50,000 lower body shells a year for an indoor drone. Each houses the battery. Ground under the drone's feet z = 0, nose toward −y, millimetres.

- Cell: 20 × 10 × 42, 16 g, slides in from the tail; underside z = 7.9, front y = −16.5, with a 1.4 pad ahead.
- Frame posts: 3.1 across, at (±12.9, ±15.2), ending at z = 10.6; 1.4 screws from below, heads 2.7.
- Upper shell: seam at z = 25.2, stepping to 16 ahead of y = −16.
- Guard rings: radius 26 about (±37.5, ±32); arms 3.8 wide run inward at 37°, their undersides at z = 16.5, with two 0.8 motor leads under each.
- Downward lens: 4.6 across, at y = −23.4, down to z = 10.
- Flanks at y = 0: USB socket 7.5 × 2.5 at +x, switch lever at −x, both just under z = 25.
- Tail door behind y = 26.8, with catches at x = ±6.5. Its M1.6 screw, necked to 1.15, at y = 27.9, must stay with the shell.
- Cooling air enters here.

The openings for arms, socket, switch and door all run up to the rim. The core can form them, so this ABS shell is injection moulded without slides.

The wall is 1.0 mm and the floor's underside lies at z = 6.6. Two runners lift the cell 0.3 mm off the floor, so air from the five long slots can pass under it. More slots open the bilges and the chin. A bulkhead from flank to flank, backed by two gussets, takes the cell's push in a nose-first fall.

Four lobes under the floor surround the holes of the recessed screws. Above them, flared seats centre the frame's posts. The lens looks out through a round window that widens downward.

At the tail the door's screw is turned through a 1.4 mm hole, 0.8 mm thick. Its neck then runs free, but its thread cannot drop out. Slots beside it take the door's catches.

The part in CadQuery (millimetres):

```python
"""Belly shell."""

import math
import cadquery as cq

DRAFT = 0.7
CORNERS = {"front left": (1, -1), "front right": (-1, -1), "rear right": (-1, 1), "rear left": (1, 1)}
ROTOR_X, ROTOR_Y = 37.5, 32
RING_R = 26
ARM_ANGLE = 37
ARM_DRAFT = 2
ROOT_W = 3.8
DECK_TOP = 20
DECK_T = 1.1
CLEAR_D = 1.6
BOSS_D = 3.1
SEAT_PLAY = 0.12
SEAT_DRAFT = 10
BELLY_SCREW = (12.9, 15.2)
WALL, EDGE_R = 1.0, 1.1
SEAM, SEAM_GAP = 25.2, 0.1
NOSE_SEAM, SEAM_STEP = 16, (-15.5, -16.1)  # the shells part low on the nose, so that each leaves its mould
SCALLOP_R = RING_R + 0.4
WAIST_X = 14.5
WAIST_Y = 6.2
WAIST_R = 3.5
SHOULDER_X, SHOULDER_R = 20.2, 1.6
NOSE_Y, TAIL_Y, NOSE_ROUND, TAIL_ROUND, HULL_X = -32, 31.3, 4, 2.5, 22
FLOOR, BILGE_X, BILGE = 6.6, 11, 39
KEEL = [(-32.9, 28), (-32.7, 23), (-32.5, 19), (-32.1, 15.8), (-30.7, 12.8), (-27.5, 10.2), (-23, 8.1), (-18, 6.9), (-12, FLOOR),
        (0, FLOOR), (12, FLOOR), (21, FLOOR), (26.5, FLOOR), (29.4, 7.1), (30.6, 9.4), (31, 14), (31.2, 20.5), (31.4, 28)]
LOBE_AT, LOBE_L, LOBE_W, LOBE_LOW, LOBE_R, LOBE_ANGLE = (12.3, 16.2), 8.6, 5.8, 4.3, 2.1, 58
LOBE_SEAT, LOBE_TOP, LOBE_BORE, LOBE_BOSS_D, LOBE_BOSS_TOP = 9.4, 10.6, 3.1, 5.2, 11.4  # screw seat inside each lobe
USB_SLOT, SWITCH_SLOT = (8.2, 3.1), (5, 3.6)  # width, depth under the seam
NOTCH_PLAY, NOTCH_LOW = 0.2, 13
BELLY_KEYS = (22, 27)
KEY_W, KEY_DEPTH, KEY_H, KEY_PLAY = 1.3, 1.3, 1.3, 0.12
VENTS, VENT_PITCH, VENT_W, VENT_L, VENT_Y = 5, 3.2, 1.3, 26, 4
SIDE_VENTS = [(11.9, 0, 19), (8.6, -22.2, 4.4), (6.2, -22.2, 4.4)]  # x, y, length
CELL_W = 20
CELL_T = 10
CELL_L = 42
CELL_FRONT = -16.5
CELL_PLAY = 0.4
CELL_SWELL = 1  # free between the pouch and the deck, for it to swell
BAY_X = CELL_W / 2 + CELL_PLAY
RUNNER_X, RIB_T, STOP_TOP = 4.8, 1.0, NOSE_SEAM
GUSSET_X, GUSSET_L, GUSSET_TOP = 3.9, 6, 14.6
DOOR_Y = 26.8
DOOR_PLAY = 0.2
DOOR_RIB_X = 6.5
DOOR_LIP_X = 10.2
TOE_FACE = 28.1
TOE_L = 1.4
DOOR_SCREW_Y, DOOR_SEAT, DOOR_BOSS_D, SILL_BOSS_D = 27.9, 4.5, 4.4, 3.8
CAPTIVE_D = 1.6
KEEPER_D = 1.4
KEEPER_T = 0.8
PAD_FITTED = 1.4
FLOW_L = 8
FLOW_Y = -23.4
FLOW_LENS_LOW = 10
FLOW_WINDOW_D = 5.2
DECK_LOW = DECK_TOP - DECK_T
CELL_TOP = DECK_LOW - CELL_SWELL
CELL_LOW = CELL_TOP - CELL_T
CELL_BACK = CELL_FRONT + CELL_L
STOP_Y = CELL_FRONT - PAD_FITTED


def tan(angle):
    return math.tan(math.radians(angle))


def four(x, y):
    return [(sx * x, sy * y) for sx, sy in CORNERS.values()]


def duct_place(corner, angle=ARM_ANGLE):
    """On a rotor's axis, with x toward the body: along its arm, or at another angle."""
    sx, sy = CORNERS[corner]
    return cq.Location((sx * ROTOR_X, sy * ROTOR_Y, 0), (0, 0, 1), math.degrees(math.atan2(-sy * tan(angle), -sx)))


def pegs(places, root, tip, d, draft=DRAFT):
    """Bosses or cored holes from level root to level tip, d across at the tip."""
    root_r = d / 2 + abs(tip - root) * tan(draft)
    peg = (
        cq.Workplane("XZ")
        .polyline([(0, root), (root_r, root), (d / 2, tip), (0, tip)])
        .close()
        .revolve(360, (0, 0, 0), (0, 1, 0))
        .val()
    )
    return cq.Workplane("XY").pushPoints(places).eachpoint(lambda place: peg.moved(place), True)


def seats(places, mouth, floor):
    """Each takes the end of a boss and centres it."""
    return pegs(places, mouth, floor, BOSS_D + SEAT_PLAY, SEAT_DRAFT)


def rib(x, y, width, length, root, tip, draft=DRAFT):
    """A rib or notch from level root to level tip, width by length at the tip."""
    grow = 2 * abs(tip - root) * tan(draft)
    return (
        cq.Workplane("XY", origin=(x, y, root))
        .rect(width + grow, length + grow)
        .workplane(offset=tip - root)
        .rect(width, length)
        .loft(ruled=True)
    )


def knee(x, at, blend):
    """Nothing inside |x| = at, rising one to one outside it; blend rounds the corner."""
    return (math.hypot(abs(x) - at, blend) + abs(x) - at - math.hypot(at, blend) + at) / 2


def keel_rise(x):
    return tan(BILGE) * (knee(x, BILGE_X, 0.6) - knee(x, WAIST_X, 1.5) / 2)


def corner_setback(x, at_side):
    return 2 * at_side * math.tanh(0.55 * (abs(x) / (ROTOR_X - SCALLOP_R)) ** 3)


def hull(centre_line, sag, inset):
    """The centre line lofted across the body, shortened at nose and tail and flattened by sag."""
    def shift(curve, x):
        return curve(x) + inset * math.hypot(1, curve(x + 0.5) - curve(x - 0.5))

    base = centre_line[0][1]
    height = max(abs(z - base) for _, z in centre_line)
    along = [0.0]
    for start, end in zip(centre_line, centre_line[1:]):
        along.append(along[-1] + math.dist(start, end))
    sections = []
    for x in range(-HULL_X, HULL_X + 1):
        nose = 1 + shift(lambda u: corner_setback(u, NOSE_ROUND), x) / NOSE_Y
        tail = 1 - shift(lambda u: corner_setback(u, TAIL_ROUND), x) / TAIL_Y
        high = 1 - shift(sag, x) / height
        points = [cq.Vector(x, y * (nose if y < 0 else tail), base + (z - base) * high) for y, z in centre_line]
        sections.append(cq.Wire.assembleEdges([
            cq.Edge.makeSpline(points, parameters=along),
            cq.Edge.makeLine(points[-1], points[0]),
        ]))
    return cq.Solid.makeLoft(sections)


def plan(z, inset, waist_lean):
    """The flanks at level z: a scallop round each ring, a shoulder beside it, and the waist."""
    scallop, waist = (inset + (z - SEAM) * tan(lean) for lean in (math.copysign(DRAFT, waist_lean), waist_lean))
    run = SHOULDER_X - WAIST_X
    rise = ROTOR_Y - math.sqrt(SCALLOP_R ** 2 - (ROTOR_X - SHOULDER_X) ** 2) - WAIST_Y
    x, y = WAIST_X - waist, WAIST_Y + waist * math.tan(math.atan2(run, rise) / 2)
    quarter = [(x, y), (x + 3 * run, y + 3 * rise), (x + 3 * run, ROTOR_Y + 4)]
    points = [
        *quarter,
        *((-u, v) for u, v in reversed(quarter)),
        *((-u, -v) for u, v in quarter),
        *((u, -v) for u, v in reversed(quarter)),
    ]
    outline = (
        cq.Sketch()
        .face(cq.Wire.makePolygon([cq.Vector(u, v, 0) for u, v in points], close=True))
        .push(four(ROTOR_X, ROTOR_Y))
        .circle(SCALLOP_R + scallop, mode="s")
        .reset()
        .vertices()
        .filter(lambda v: y + 1 < abs(v.Center().y) < ROTOR_Y)
        .fillet(SHOULDER_R - inset)
        .reset()
        .vertices()
        .filter(lambda v: abs(abs(v.Center().y) - y) < 0.01)
        .fillet(WAIST_R + inset)
        .reset()
    )
    return outline.moved(cq.Location((0, 0, z)))


def belly_skin(inset=0.0):
    body = (
        cq.Workplane("XY")
        .placeSketch(*[plan(z, inset, -1.5) for z in (FLOOR - 2, SEAM + 1.8)])
        .loft(ruled=True)
        .intersect(hull(KEEL, keel_rise, inset))
    )
    if not inset:
        lofted = max(body.faces("%BSPLINE").vals(), key=lambda face: face.BoundingBox().ylen)
        body = body.newObject([edge for edge in lofted.Edges() if edge.BoundingBox().zlen > 1]).fillet(EDGE_R)
    return body


def under_seam(lift, reach=60):
    """All below the seam, which steps down at the front arms and runs low round the nose."""
    return (
        cq.Workplane("YZ")
        .polyline([(-reach, -reach), (reach, -reach), (reach, SEAM + lift), (SEAM_STEP[0], SEAM + lift),
                   (SEAM_STEP[1], NOSE_SEAM + lift), (-reach, NOSE_SEAM + lift)])
        .close()
        .extrude(reach, both=True)
    )


def seam_keys(angles, root):
    """The ribs that run from level root along a shell's wall to its rim, and the keys on their ends."""
    ribs, keys = [], []
    for corner, (_, sy) in CORNERS.items():
        place, rim = duct_place(corner, angles[sy > 0]), (SEAM if sy > 0 else NOSE_SEAM) - SEAM_GAP / 2
        middle, taper = SCALLOP_R + WALL + KEY_PLAY + KEY_DEPTH / 2, 2 * KEY_H * tan(SEAT_DRAFT / 2)
        ribs.append(rib(middle - 0.15, 0, KEY_DEPTH + 0.4, KEY_W + 0.1, root, rim).val().moved(place))
        keys.append(rib(middle, 0, KEY_DEPTH - taper, KEY_W - taper, rim, rim + KEY_H, SEAT_DRAFT / 2).val().moved(place))
    return ribs, keys


def door_opening():
    """The tail above the floor, from flank to flank."""
    return rib(0, DOOR_Y + 4, 2 * WAIST_X, 8, SEAM + 1, CELL_LOW)


def belly_notches():
    """What opens the belly's rim: arms with their leads, charging socket, switch and cell door."""
    low_w = ROOT_W + 2 * ((NOTCH_LOW - DECK_TOP) * tan(ARM_DRAFT) + NOTCH_PLAY)
    notch = rib(SCALLOP_R + WALL / 2 - 0.4, 0, 2.2, low_w, SEAM + 1, NOTCH_LOW, ARM_DRAFT).val()
    sill = rib(0, DOOR_Y - 1, 2 * DOOR_LIP_X + 0.25, 3, CELL_LOW + 1.5, CELL_LOW)
    notches = door_opening().union(sill)
    for side, (width, depth) in ((1, USB_SLOT), (-1, SWITCH_SLOT)):
        notches = notches.union(rib(side * WAIST_X, 0, 3, width, SEAM + 1, SEAM - depth))
    for corner in CORNERS:
        notches = notches.union(notch.moved(duct_place(corner)))
    return notches


def belly_holes():
    """What opens the belly's floor: screw seats, the downward window, the slots for the door's toes and the vents."""
    holes = (
        pegs(four(*BELLY_SCREW), LOBE_LOW - 1, LOBE_SEAT, LOBE_BORE)
        .union(pegs(four(*BELLY_SCREW), LOBE_SEAT, LOBE_TOP, CLEAR_D, 0))
        .union(pegs([(0, DOOR_SCREW_Y)], DOOR_SEAT, DOOR_SEAT + KEEPER_T, KEEPER_D, 0))
    )
    for side in (1, -1):
        holes = holes.union(rib(side * DOOR_RIB_X, TOE_FACE - TOE_L / 2, RIB_T + 2 * DOOR_PLAY, TOE_L + 2 * KEY_PLAY, FLOOR - 1, CELL_LOW))
    holes = holes.union(pegs([(0, FLOW_Y)], FLOOR - 1, FLOW_LENS_LOW + 2, FLOW_WINDOW_D, 5))
    holes = holes.union(
        cq.Workplane("XY", origin=(0, VENT_Y, FLOOR - 1))
        .rarray(VENT_PITCH, 1, VENTS, 1)
        .slot2D(VENT_L, VENT_W, 90)
        .extrude(CELL_LOW - FLOOR + 1)
    )
    for x, y, length in SIDE_VENTS:
        holes = holes.union(
            cq.Workplane("XY", origin=(0, 0, FLOOR - 1))
            .pushPoints([(x, y), (-x, y)])
            .slot2D(length, VENT_W, 90)
            .extrude(LOBE_BOSS_TOP - FLOOR + 1, taper=DRAFT)
        )
    return holes


def lobe():
    return (
        cq.Workplane("XY")
        .slot2D(LOBE_L, LOBE_W)
        .extrude(LOBE_TOP + 0.6 - LOBE_LOW, taper=1)
        .faces(">Z")
        .edges()
        .fillet(LOBE_R)
        .rotate((0, 0, 0), (1, 0, 0), 180)
        .translate((0, 0, LOBE_TOP + 0.6))
    )


def belly_room():
    """The hollow of the belly, round its bosses and ribs."""
    fittings = (
        pegs(four(*BELLY_SCREW), FLOOR, LOBE_BOSS_TOP, LOBE_BOSS_D)
        .cut(rib(0, 0, 2 * BAY_X, 2 * DOOR_Y, SEAM, FLOOR))  # the bosses stay clear of the cell, corners and all
        .union(pegs([(0, DOOR_SCREW_Y)], FLOOR, CELL_LOW, DOOR_BOSS_D))
        .union(rib(0, STOP_Y - RIB_T / 2, 2 * SHOULDER_X, RIB_T, FLOOR, STOP_TOP))  # the bulkhead that stops the cell runs from flank to flank
    )
    for side in (1, -1):  # two gussets back it, and the cell slides on two runners
        gusset = (
            cq.Workplane("YZ", origin=(side * GUSSET_X - RIB_T, 0, 0))
            .polyline([(STOP_Y - RIB_T / 2, FLOOR), (STOP_Y - RIB_T / 2, GUSSET_TOP),
                       (STOP_Y - 2 * RIB_T, GUSSET_TOP), (STOP_Y - GUSSET_L - 2 * RIB_T, FLOOR)])
            .close()
            .extrude(2 * RIB_T)
            .intersect(rib(side * GUSSET_X, FLOW_Y, RIB_T, 2 * FLOW_L, FLOOR, STOP_TOP))
        )
        runner = rib(side * RUNNER_X, (STOP_Y + CELL_BACK) / 2, RIB_T, CELL_BACK - STOP_Y + 0.4, FLOOR, CELL_LOW)
        fittings = fittings.union(gusset).union(runner)
    for key_rib in seam_keys(BELLY_KEYS, FLOOR)[0]:
        fittings = fittings.union(key_rib)
    return (
        belly_skin(WALL)
        .cut(fittings)
        .union(seats(four(*BELLY_SCREW), LOBE_BOSS_TOP + 0.2, LOBE_TOP))
        .union(pegs([(0, DOOR_SCREW_Y)], CELL_LOW + 1, DOOR_SEAT + KEEPER_T, CAPTIVE_D + 0.2))
    )


def belly_outside():
    outside = belly_skin()
    skid = lobe().val()
    for sx, sy in CORNERS.values():
        place = cq.Location((sx * LOBE_AT[0], sy * LOBE_AT[1], 0), (0, 0, 1), -sx * sy * LOBE_ANGLE)
        outside = outside.union(skid.moved(place))
    return (
        outside
        .union(pegs([(0, DOOR_SCREW_Y)], CELL_LOW - 0.2, DOOR_SEAT, SILL_BOSS_D))
        .cut(belly_holes())
    )


def make_belly():
    belly = (
        belly_outside()
        .cut(belly_room())
        .intersect(under_seam(-SEAM_GAP / 2))
        .cut(belly_notches())
    )
    for key in seam_keys(BELLY_KEYS, FLOOR)[1]:
        belly = belly.union(key)
    return belly


result = make_belly()
```
